In a column 400 mm wide and 2,000 mm high, about 18 kg of switchgear needs an earthed back that goes in from behind, with 35 mm left at each side for cores; 40 are used a year. From the column's left edge and foot, four 100 A breakers are centred at 200 mm, 530, 880, 1,330 and 1,780 mm up, each with screws 40 mm right and 33 mm down, and the opposite. A bracket of small breakers, whose height must be set to a window in the shut door, has screws at 56 and 344 mm, 85 and 295 mm up. On the rear sit a distribution block with screws at 66 and 334 mm, 685 mm up, and two cable braces with 5.5 mm screws at 67 and 333 mm, 1,160 and 1,560 mm up. Shelf flanges take 4.8 mm screws at 90 and 310 mm, 414 and 1,614 mm up. The rails at the rear leave an opening from 55 to 1,970 mm up.

Devices sit on both faces, so the back has to be a single plate with access from front and rear before it goes in. It is laser-cut from 1.9 mm galvanised steel and left bare for earthing.

It is 320 mm wide and 1,909 mm high, and leaves about 39 mm beside each partition. It passes between the rear rails with 3 mm to spare above and below. Flanges 40 mm deep run round all four edges and stiffen it.

Four screws in 5.5 mm holes fix it to the lowest and highest shelves. With its own 12 kg the load is about 30 kg, or 75 N a screw.

The bracket's four holes are upright slots, 5.5 × 12 mm. A 4.8 mm screw can move 3.6 mm up or down in them, so the breakers can be lined up with their window and then tightened from behind.

The other devices screw straight into the sheet, through 3.8 mm holes, or 4.4 mm for the braces' thicker screws.

CAD program (OpenSCAD, mm):

```openscad
// Outgoing plate.

$fn = 96;

SHEET = 1.9;  // carcass, doors, covers, mounting plates, and the partitions that carry terminals
LONG_RADIUS = 3.2;  // inside the long bends of carcass, plates and rear covers; all others have one thickness
CORNER_GAP = 0.2;  // between the flanges of a pan; the weld that closes it is not drawn
DOORS_HIGH = 2000;
WIDTH = 400;
FACE = 30;  // sealing face beside an opening
PLATE_FLANGE = 40;
PLATE_SIDE = 40;
PLATE_FOOT = 58;
PLATE_SCREW_X = 90;
PLATE_SCREW_Z = 14;
PILOT = 3.8;  // for tapping screws 4.8
SCREW_HOLE = 5.5;
SCREW_SLOT = 12;  // the slot leaves 3.6 each way
COVER_PILOT = 4.4;
MCB_ROWS = [120, 280];  // heights of the rows in their door
BRACKET_RIM = 35;
BRACKET_SCREW = [36, 20];
BRACKET_HEEL = 65;
BRACKET_WIDE = 360;  // wider than it is deep, to clear the brake's ram
MCCB = [90, 140];
SPLITTER_POLE = 60;
SPLITTER_Z = 685;
BRACE_SCREW = 18;
RUN_BRACE_Z = [1160, 1560];
RUN_BRACE_WIDE = 230;
LEVELS = [0, 400, 700, 1100, 1600, DOORS_HIGH];  // edges of the doors, from the bottom up

foot = PLATE_FOOT;
top = DOORS_HIGH - FACE - 3;
eps = 0.01;

// Rounded trough, centred on x, with its bends about the same centres for every r.
module trough(across, high, bend, r) {
    half = across / 2 - bend;
    hull() {
        for (x = [-half, half])
            translate([x, bend]) circle(r);
        translate([-half - r, bend]) square([2 * (half + r), high - bend]);
    }
}

// Section of a sheet with both edges folded back.
module folded(across, deep, radius) {
    bend = radius + SHEET;
    difference() {
        trough(across, deep, bend, bend);
        trough(across, deep + 1, bend, radius);
    }
}

// One pair of flanges and the sheet between them, along z.
module channel(across, long, deep, radius) {
    bend = radius + SHEET;
    end = SHEET + CORNER_GAP;
    linear_extrude(long - 2 * bend, center = true)
        folded(across, deep, radius);
    // the flanges close up at the corners
    linear_extrude(long - 2 * end, center = true)
        intersection() {
            folded(across, deep, radius);
            translate([-across / 2 - 1, bend]) square([across + 2, deep]);
        }
}

// A sheet on y = 0 with four flanges folded back.
module pan(x0, x1, z0, z1, deep, radius) {
    translate([(x0 + x1) / 2, 0, (z0 + z1) / 2]) {
        channel(x1 - x0, z1 - z0, deep, radius);
        rotate([0, 90, 0]) channel(z1 - z0, x1 - x0, deep, radius);
    }
}

// Cuts a shape, drawn in (x, z), through the sheet.
module through_face() {
    rotate([90, 0, 0])
        translate([0, 0, -SHEET - eps])
            linear_extrude(SHEET + 2 * eps) children();
}

module hole(x, z, diameter) {
    translate([x, z]) circle(d = diameter);
}

module upright_slot(x, z) {
    reach = (SCREW_SLOT - SCREW_HOLE) / 2;
    hull()
        for (way = [-1, 1])
            hole(x, z + way * reach, SCREW_HOLE);
}

module breaker_holes() {
    // an outgoing breaker lies with its line end toward the busbars
    for (k = [1 : 4], way = [-1, 1])
        hole(WIDTH / 2 + way * (MCCB[1] / 2 - 30),
             (LEVELS[k] + LEVELS[k + 1]) / 2 - 20 - way * (MCCB[0] / 2 - 12), PILOT);
}

// Into the shelves.
module plate_screws() {
    for (x = [PLATE_SCREW_X, WIDTH - PLATE_SCREW_X], z = [LEVELS[1], LEVELS[4]])
        hole(x, z + PLATE_SCREW_Z, SCREW_HOLE);
}

// Two in each foot, through upright slots in the plate: the loaded bracket is set to the window of the shut door, and tightened from behind.
module bracket_screws() {
    bracket_top = MCB_ROWS[1] + BRACKET_RIM;
    for (way = [-1, 1], z = [BRACKET_HEEL + BRACKET_SCREW[1], bracket_top - BRACKET_SCREW[1]])
        upright_slot(WIDTH / 2 + way * (BRACKET_WIDE / 2 - BRACKET_SCREW[0]), z);
}

module distribution_block_holes() {
    for (way = [-1, 1])
        hole(WIDTH / 2 + way * (2 * SPLITTER_POLE + 14), SPLITTER_Z, PILOT);
}

module run_brace_holes() {
    for (way = [-1, 1], z = RUN_BRACE_Z)
        hole(WIDTH / 2 + way * (RUN_BRACE_WIDE / 2 + BRACE_SCREW), z, COVER_PILOT);
}

difference() {
    pan(PLATE_SIDE, WIDTH - PLATE_SIDE, foot, top, PLATE_FLANGE, LONG_RADIUS);
    through_face() {
        breaker_holes();
        plate_screws();
        bracket_screws();
        distribution_block_holes();
        run_brace_holes();
    }
}
```
